- Takes heat from a motor controller, inside a drone's plastic pod, to the motor base under the pod's floor.
- Datum: motor axis, upper face of the floor; sizes in mm.
- The floor is 3 thick, with a 21.3 hole. Away from the controller's hot side, a slot 7 wide runs from the hole to 16 from the axis; three motor wires need its outer 4 mm. Four M3 screws at ±9.5, ±9.5 go down through it into the motor base and also hold the motor.
- The motor base's ring, 21 outside and 16 inside, ends 0.6 below the datum. A bearing lies in its bore, 4 down. A turning screw head on a 9 mm washer reaches up to 1 below the datum.
- The controller stands upright, its hot side 3.1 from the axis and its lower edge 3 above the datum. Posts on the floor, 21 high, hold its sides: they begin 11.5 sideways from the axis, and reach 5 from it toward the hot side. The hot area is 22 wide, from 6.5 to 16.5 high. Its parts need 2 mm of room.
- A status light on it, 4.5 high, shines away from the axis.
- Pod inside: 14 from the axis in that direction, 14.5 sideways.
- Heat: 5 W.
- 400 needed yearly.

Heat has to turn a corner here, from an upright board to a flat floor. One piece of 6061 does it without a joint: a foot plate with an upright fin, milled from square bar.

The fin stands 2.1 mm from the board, and soft gap filler takes up the height of the parts. At 3.5 W/mK over 22 x 10 mm, 5 W costs 14 K there. The fin is 1.4 mm thick at its edges and 3.8 mm in the middle, about 54 mm² in all, which adds some 6 K on the way down.

The plate is 2.5 mm thick and carries the four screw heads, so it also spreads their clamping force over the plastic floor. Below it a 15.9 mm ring drops into the motor base's bore. It centres the part and keeps the bearing in, while its 12.5 mm hole clears the turning screw. More filler bridges the 0.6 mm gap to the motor base. A 3 mm hole through the fin lets the status light out.

CAD program (build123d, mm):

```python
"""Heat spreader. Z runs up the motor axis, and the floor's upper face, the brief's datum, lies at Z = -21. X points from the axis to the fin."""

import math
from functools import cache
from build123d import *

POD_FLOOR = -21
ESC_X = 1.5
SPREADER_THICK, SPREADER_TOP, SPREADER_FOOT, FILLER, STATUS_LED_Z = 2.5, -3, -24.4, 2.1, -16.5
MOTOR_SCREW = 9.5
MOTOR_BEARING = (8, 16, 5)
ADD = Mode.ADD
CUT = Mode.SUBTRACT
ALONG_X = Plane.YZ  # sketch in (y, z), heights along +x


def both(points):
    """The points and their mirror images across x = 0."""
    return [(side * p[0], *p[1:]) for p in points for side in (1, -1)]


def four(x, y):
    return both([(x, y), (x, -y)])


def outline(*points, r=0):
    """A face through corners (x, y) or (x, y, radius)."""
    corners, edges = [], []
    for k, point in enumerate(points):
        here, radius = Vector(*point[:2]), point[2] if len(point) > 2 else r
        back, on = [(Vector(*points[j % len(points)][:2]) - here).normalized() for j in (k - 1, k + 1)]
        half = math.radians(back.get_angle(on)) / 2
        run, dip = radius / math.tan(half), radius / math.sin(half) - radius
        corners.append((here + back * run, here + (back + on).normalized() * dip, here + on * run) if radius else (here, None, here))
    for (start, middle, end), following in zip(corners, corners[1:] + corners[:1]):
        if middle is not None:
            edges.append(Edge.make_three_point_arc(start, middle, end))
        if (following[0] - end).length > 1e-6:
            edges.append(Edge.make_line(end, following[0]))
    return Face(Wire(edges))


def rect(x0, x1, y0, y1, r=0):
    return outline((x0, y0), (x1, y0), (x1, y1), (x0, y1), r=r)


def oblong(wide, high, r=0, at=(0, 0)):
    return rect(at[0] - wide / 2, at[0] + wide / 2, at[1] - high / 2, at[1] + high / 2, r)


def disc(d, at=(0, 0)):
    return Face(Wire.make_circle(d / 2, Plane((*at, 0))))


def discs(d, points):
    return [disc(d, p) for p in points]


def pad(sketch, z0, z1, on=Plane.XY, mode=ADD):
    """Extrudes one face or several between two heights over a plane."""
    faces = sketch if isinstance(sketch, list) else [sketch]
    extrude([on.offset(z0) * face for face in faces], amount=z1 - z0, dir=on.z_dir, mode=mode)


def holes(d, points, z0, z1, on=Plane.XY):
    pad(discs(d, points), z0, z1, on, CUT)


@cache
def make_heat_spreader():
    """Stands behind the controller's bridge, and clamps the pod's floor on to the motor base, which lies in the rotor's wash"""
    face, top = ESC_X + 1.6 + FILLER, POD_FLOOR + SPREADER_THICK
    fin = [(face, 11), (6.6, 11), (6.6, 6.3, 4), (9, 3.3)]
    with BuildPart() as spreader:
        pad([oblong(22.4, 22.4), *discs(6.4, four(MOTOR_SCREW, MOTOR_SCREW))], POD_FLOOR, top)
        fillet([e for e in spreader.edges().filter_by(Axis.Z) if min(abs(e.center().X), abs(e.center().Y)) < 7], 3.3)
        pad(outline(*fin, *[(x, -y, *r) for x, y, *r in reversed(fin)]), top, SPREADER_TOP)
        pad(disc(MOTOR_BEARING[1] - 0.1), SPREADER_FOOT, POD_FLOOR)  # pilots it in the motor base's bore, and shuts the bearing's outer ring in
        holes(12.5, [(0, 0)], SPREADER_FOOT, POD_FLOOR)
        holes(3.2, four(MOTOR_SCREW, MOTOR_SCREW), POD_FLOOR, top)
        holes(3, [(0, STATUS_LED_Z)], face, 10, ALONG_X)  # for the status light
    return spreader.part


result = make_heat_spreader()
```
